The ankle of a prosthetic foot turns on this pin, about once a second, through up to 39°.

Datum: the outer face of the left cheek of the foot's fork, on the axis; distances run inward.

- Left cheek: 0 to 4.9, bored 14. Right cheek: 43.1 to 48, bored 16.
- Between them the leg turns on two dry bushes with PTFE fabric liners, bore 16 and 12 long, at 5 to 17 and 31 to 43.
- The load reverses at every stride, so the pin must be held without end play in the fork, and must not turn there.
- A cap on the left cheek, with a boss 8 across and 1.5 long, takes an M4 countersunk screw into the pin.
- The right end must stay flush, and a hand tool must hold it while the screw is tightened.
- Load: 5.4 kN at each stride, shared by both bushes.
- Sweat, rain and grit; no grease.
- 400 pins a year.

A dry liner lasts only on a hard, smooth shaft that doesn't rust, so I turn the pin from stainless 420, harden it and grind it to 15.97 mm, 0.03 under the bushes' bore.

Its left end steps down by 2 mm. The shoulder lands on the inner face of the left cheek, and the end stays 0.3 mm below the outer face. The cap therefore clamps the cheek and not the pin's end. That end has an M4 thread and an 8.5 mm recess for the cap's boss.

The right end takes a 10 mm hexagon key, 6 mm deep. Behind the socket a 10 mm bore saves mass and stops where the thread needs solid metal. Each bush loads the pin with 2.7 kN about 8.5 mm from the middle of its cheek: 23 N m on the hollow section of 338 mm³, or 68 MPa.

CAD program (CadQuery, mm):

```python
"""Ankle pin. Its tapped left end lies at z = 0, 0.3 inward of the brief's datum; inward is down, along -z."""

import math

import cadquery as cq

PITCH = {2: 0.4, 4: 0.7, 5: 0.8, 6: 1, 10: 1.5}
ANKLE_BUSH, LINK_BUSH, BLADE_BUSH = (16, 18, 12, 24), (12, 14, 12, 20), (10, 12, 12, 18)
BUSH_FLANGE = 1
PLAY = 0.03
END_PLAY = 0.1
LINK_EYE_W = 22.6
PIN_STEP, PIN_SUNK, PIN_THREAD, PIN_SOLID = 2, 0.3, 11.5, 15  # on the diameter; its end under the cap; the tapped end is solid so far
ANKLE_KEY, LINK_KEY, BLADE_KEY, SOCKET_PLAY, SOCKET_DEPTH = 10, 6, 5, 0.1, 6  # sockets for ISO 2936 hexagon keys
ANKLE_CAP_BOSS = (8, 1.5)
FORK_OUT = 18
EAR_IN = LINK_EYE_W / 2 + BUSH_FLANGE + END_PLAY
CHEEK_OUT = 24
CHEEK_IN = FORK_OUT + BUSH_FLANGE + END_PLAY
NOSE_HALF = 14
NOSE_IN = NOSE_HALF + BUSH_FLANGE + END_PLAY


def turned(points):
    """A round body through points (diameter, z)."""
    corners = [(0, points[0][1]), *((d / 2, z) for d, z in points), (0, points[-1][1])]
    return cq.Workplane("XZ").polyline(corners).close().revolve(360, (0, 0, 0), (0, 1, 0))


def tapped(d, depth):
    """A blind thread down from z = 0, and the drilled hole under it."""
    core, floor = d - PITCH[d], depth + 1.6 * PITCH[d]
    return turned([(d, 0), (d, -depth), (core, -depth), (core, -floor)])


def pin_profile(bush, inner, outer):
    """Diameter and z of a pin between cheeks from inner to outer, from its tapped end."""
    d, shoulder, end = bush[0] - PLAY, outer - inner - PIN_SUNK, 2 * outer - PIN_SUNK
    step = d - PIN_STEP
    return [(step - 0.8, 0), (step, -0.4), (step, -shoulder), (d - 0.6, -shoulder), (d, -shoulder - 0.3), (d, 0.4 - end), (d - 0.8, -end)]


def pin_sizes(name):
    """Profile, key, and the recess (diameter, depth) for a cap's boss."""
    return {"ankle": (pin_profile(ANKLE_BUSH, CHEEK_IN, CHEEK_OUT), ANKLE_KEY, (ANKLE_CAP_BOSS[0] + 0.5, ANKLE_CAP_BOSS[1])),
            "link": (pin_profile(LINK_BUSH, EAR_IN, FORK_OUT), LINK_KEY, None),
            "blade": (pin_profile(BLADE_BUSH, NOSE_IN, CHEEK_OUT), BLADE_KEY, None)}[name]


def make_pin(profile, key, recess):
    end = profile[-1][1]
    pin = turned(profile).cut(tapped(4, PIN_THREAD))
    if recess:
        pin = pin.cut(cq.Workplane("XY").circle(recess[0] / 2).extrude(-recess[1]))
    bore = cq.Workplane("XY", origin=(0, 0, -PIN_SOLID)).circle(key / 2).extrude(end)
    socket = (
        cq.Workplane("XY", origin=(0, 0, end))
        .polygon(6, (key + SOCKET_PLAY) / math.cos(math.pi / 6))
        .extrude(SOCKET_DEPTH)
    )
    return pin.cut(bore).cut(socket)


result = make_pin(*pin_sizes("ankle"))
```
